This is the left wall of a chip conveyor's open trough, 200 a year: steel chips and water-based coolant fall in, and up to 20 L/min of coolant must drain to the pan outside. From the tail axle's axis, the floor's underside lies 60 mm below and runs 2,880 mm to the incline's wall, which butts on; the floor is 3 mm thick and has slots of its own, by which the trough empties with the pan; chain rails lie against the inside 17 to 22 mm above and 41 to 46 below, and 16 mm ties meet it at axle height, 250, 1,100, 1,950 and 2,800 along. The belt's edge runs 33.5 mm in from the wall's outer face with the chain outside it, cleat tips pass up to 54.5 mm from the axis, the 16 mm axle, with a flat 6 mm off its axis toward the tail, must not turn, and a lifting lug 32 to 40 mm up, 1,225 to 1,315 along, pulls with 1.7 kN.

The wall has to shield the chain, drain the trough and hold the axle still. It is laser cut from 3 mm S235, folded once and painted.

The top flange, 54 mm wide, overhangs the belt's edge by 54 − 33.5 = 20.5 mm, so chips land on the belt and not on the chain. Its underside, 57 mm above the axis, clears the cleats by at least 2.5 mm, and it stiffens the edge close above the lifting lug. The tail end is rounded at 60 mm about the axle, as the cleats turn there.

Four fields of 17 upright slots, 36 × 3 mm, lie between the rails and clear of the ties. They end 60 − 3 − 30 = 27 mm above the floor, whose own slots let out what stands below them. The 68 slots open 72 cm²; with a third of that wet, 20 L/min passes at 333 / 24 = 14 cm/s.

A D-shaped hole holds the axle by its flat. Edges that hands meet are broken by 0.4 mm; the end at the incline stays square for its weld.

CAD program (build123d, mm):

```python
"""Left trough side."""

import math
from build123d import *

T = 3  # casing and pan
SHEET_BREAK = 0.4  # ground on the open cut edges of pieces that are too large to tumble
TROUGH_H = 120
TROUGH_L = 2880
FLANGE_W = 54
DRAIN_YS, DRAIN_SLOTS, DRAIN_PITCH, DRAIN_SLOT, DRAIN_DROP = (450, 750, 1600, 2400), 17, 9, (36, 3), 12  # slotted fields keep the chips in the trough
AXLE_D = 16
AXLE_FLAT = 6
AXLE_HOLE_PLAY = 0.15
CUT = Mode.SUBTRACT


def outline(corners):
    """A face through corners (u, v) or (u, v, radius)."""
    points, ends, edges = [Vector(*c[:2]) for c in corners], [], []
    for k, corner in enumerate(corners):
        p, r = points[k], corner[2] if len(corner) > 2 else 0
        back, on = (points[k - 1] - p).normalized(), (points[(k + 1) % len(points)] - p).normalized()
        half = math.radians(back.get_angle(on)) / 2
        ends.append((p + back * r / math.tan(half), p + on * r / math.tan(half)))
        if r:
            edges.append(Edge.make_three_point_arc(ends[-1][0], p + (back + on).normalized() * (r / math.sin(half) - r), ends[-1][1]))
    edges += [Edge.make_line(a[1], b[0]) for a, b in zip(ends, ends[1:] + ends[:1]) if (a[1] - b[0]).length > 1e-6]
    face = Face(Wire(edges))
    return face if face.normal_at().Z > 0 else -face


def folded(path, t, radii=None):
    """The section of a bent strip: one face follows path, the metal lies t to its left (right, if negative). radii: inside, one a bend; one thickness if left out."""
    points = [Vector(*p) for p in path]
    ways = [(b - a).normalized() for a, b in zip(points, points[1:])]
    near, far = [], []
    for p, a, b, r in zip(points, ways[:1] + ways, ways + ways[-1:], [0, *(radii or [abs(t)] * (len(path) - 2)), 0]):
        q = p + Vector(-a.Y - b.Y, a.X + b.X) * (t / (1 + a.dot(b)))
        outside = a.cross(b).Z * t > 0
        near.append((p.X, p.Y, r and r + abs(t) * outside))
        far.append((q.X, q.Y, r and r + abs(t) * (not outside)))
    return outline(near + far[::-1])


def outline_edges(sheet):
    """The edges round both sides of a flat or folded sheet, without those of its holes."""
    meeting = {}
    for face in sheet.faces():
        for edge in face.edges():
            meeting.setdefault(edge, []).append(face)
    sides, edges = list(sheet.faces().sort_by(SortBy.AREA)[-2:]), []
    for face in sides:
        for edge in face.outer_wire().edges():
            other = next(f for f in meeting[edge] if not f.is_same(face))
            if other.normal_at(edge @ 0.5).dot(face.normal_at(edge @ 0.5)) < 0.5:
                edges.append(edge)
            elif other not in sides:
                sides.append(other)
    return edges


def trough_side(axle_hole):
    """The right-hand form; origin on the tail axle, in the outer face."""
    with BuildPart() as side:
        with BuildSketch(Plane.XZ):
            add(folded([(0, -TROUGH_H / 2), (0, TROUGH_H / 2), (-FLANGE_W, TROUGH_H / 2)], T))
        extrude(amount=-TROUGH_L)
        with BuildSketch(Plane.YZ):  # round tail, with a relief beside the fold
            Circle(TROUGH_H / 2)
            Rectangle(TROUGH_H, TROUGH_H, align=(Align.MIN, Align.CENTER), mode=CUT)
            with Locations((0, TROUGH_H / 2)):
                Rectangle(2 * T, 5 * T, mode=CUT)
        extrude(amount=-T)
        with BuildSketch(Plane.YZ):
            add(axle_hole)
            with Locations([(y, -DRAIN_DROP) for y in DRAIN_YS]):
                with GridLocations(DRAIN_PITCH, 0, DRAIN_SLOTS, 1):
                    SlotOverall(*DRAIN_SLOT, rotation=90)
        extrude(amount=-T, mode=CUT)
    return side.part


def left_trough_side_blank():
    with BuildSketch() as hole:
        Circle(AXLE_D / 2 + AXLE_HOLE_PLAY)
        split(bisect_by=Plane.YZ.offset(-AXLE_FLAT - AXLE_HOLE_PLAY))
    with BuildPart() as side:
        mirror(trough_side(hole.sketch), Plane.YZ)
    return side.part


blank = left_trough_side_blank()
seam = TROUGH_L

with BuildPart() as sheet:
    add(blank)
    chamfer([edge for edge in outline_edges(sheet.part) if abs((edge @ 0.5).Y - seam) > SHEET_BREAK], SHEET_BREAK)

result = sheet.part
```
